A spring is needed that steadies a glass cuvette in its socket. Two face each other in every reader, so 2,000 a year. Pushing the cuvette down past the pair should take 2 to 5 N.

Measure y from the cuvette's axis and z from the top of the holder block, in mm. The cuvette's face is at y = 6.25. The block has an M3 thread in its top at y = 14.5. Beside the cuvette a slot 5.4 wide runs out to y = 11 and goes 12.5 deep. Its end has corner radii of 2.6, so 2.4 mm to either side of its middle it stops at y = 9.61. A light bore of 5 mm diameter, centred at z = -14.5, must stay free. On top, a foam seal begins at y = 18, and a liner lies 3.5 above the block.

Spilled samples and 70% ethanol reach the spring.

The leaf lies flat under its screw, bends down into the slot and leans toward the cuvette. Free, its crest stands 5.83 mm from the axis, so the cuvette pushes it back 0.42 mm.

The strip is 4.8 x 0.4 mm, with I = 4.8 x 0.4³ / 12 = 0.0256 mm⁴. The crest is 9.3 mm down, and some of the flat part bends too: 3.2 mm in the middle of the leaf's width and 1.8 mm at its edges. With 3.2 mm the force is 190,000 x 0.0256 x 0.42 / (9.3² x (9.3 / 3 + 3.2)) = 3.7 N, and with 1.8 mm it is 4.8 N. With friction of 0.25, two leaves resist with 1.9 to 2.4 N, at worst just under the lower limit, to be tested; the first push over the crests takes more. Bending stress is at most 4.8 x 9.3 / 0.128 = 349 MPa, low for hard spring strip.

The leaf must clear the slot's rounded end, which stops at y = 9.61 at the leaf's edges. Its upper bend begins at 9.28, which leaves 0.33 mm, more than the 0.1 mm that the leaf can shift under its screw. If the bend began at 9.97, the edges would ride up 0.04 mm on the block. That is 2 mm from the screw's head, and would tip the crest toward the glass by up to 1.5 x 0.04 / 2 x 9.3 = 0.28 mm, which could raise the force by more than half.

The slanting part leads the cuvette in. Below the crest the end turns away, which keeps its cut edge off the glass. It stops at z = -11.9, just above the light bore's edge at -12.

Stainless 301 withstands the spills. It is laser-cut and formed with inside radii of 1.6 mm, four times the thickness, because hard strip cracks in tight bends.

CAD program (OpenSCAD, mm):

```openscad
// Cuvette leaf.

$fn = 96;

LEAF_T = 0.4;
LEAF_W = 4.8;
LEAF_SCREW = 14.5;
LEAF_PRESS = 0.5;

LEAF_LINE = [
    [17.5, LEAF_T / 2],
    [7.8, LEAF_T / 2],  // the bend begins inside the slot's rounded end
    [6.25 - LEAF_PRESS + LEAF_T / 2, -9.3],
    [7.2, -11.8]
];

eps = 0.01;
bend_steps = 32;

function heading(a, b) = atan2(b[1] - a[1], b[0] - a[0]);
function left(h) = [-sin(h), cos(h)];
function turn(a, b, c) =
    let (u = b - a, v = c - b)
    atan2(u[0] * v[1] - u[1] * v[0], u * v);

// One side of the strip, s to the left of a middle line bent at radius r.
function side(points, r, s) =
    let (n = len(points))
    concat(
        [points[0] + s * left(heading(points[0], points[1]))],
        [for (i = [1 : n - 2])
            let (
                h = heading(points[i - 1], points[i]),
                w = turn(points[i - 1], points[i], points[i + 1]),
                centre = points[i] + sign(w) * r / cos(w / 2) * left(h + w / 2)
            )
            for (k = [0 : bend_steps])
                centre + (s - sign(w) * r) * left(h + w * k / bend_steps)],
        [points[n - 1] + s * left(heading(points[n - 2], points[n - 1]))]
    );

// The section of sheet t thick, bent at inside radius r along a middle line.
module strip(points, t, r) {
    a = side(points, r + t / 2, t / 2);
    b = side(points, r + t / 2, -t / 2);
    polygon(concat(a, [for (i = [len(b) - 1 : -1 : 0]) b[i]]));
}

module leaf() {
    difference() {
        rotate([90, 0, 90])
            linear_extrude(height = LEAF_W, center = true)
                strip(LEAF_LINE, LEAF_T, 4 * LEAF_T);
        translate([0, LEAF_SCREW, -eps])
            cylinder(d = 3.2, h = LEAF_T + 2 * eps);
    }
}

leaf();
```
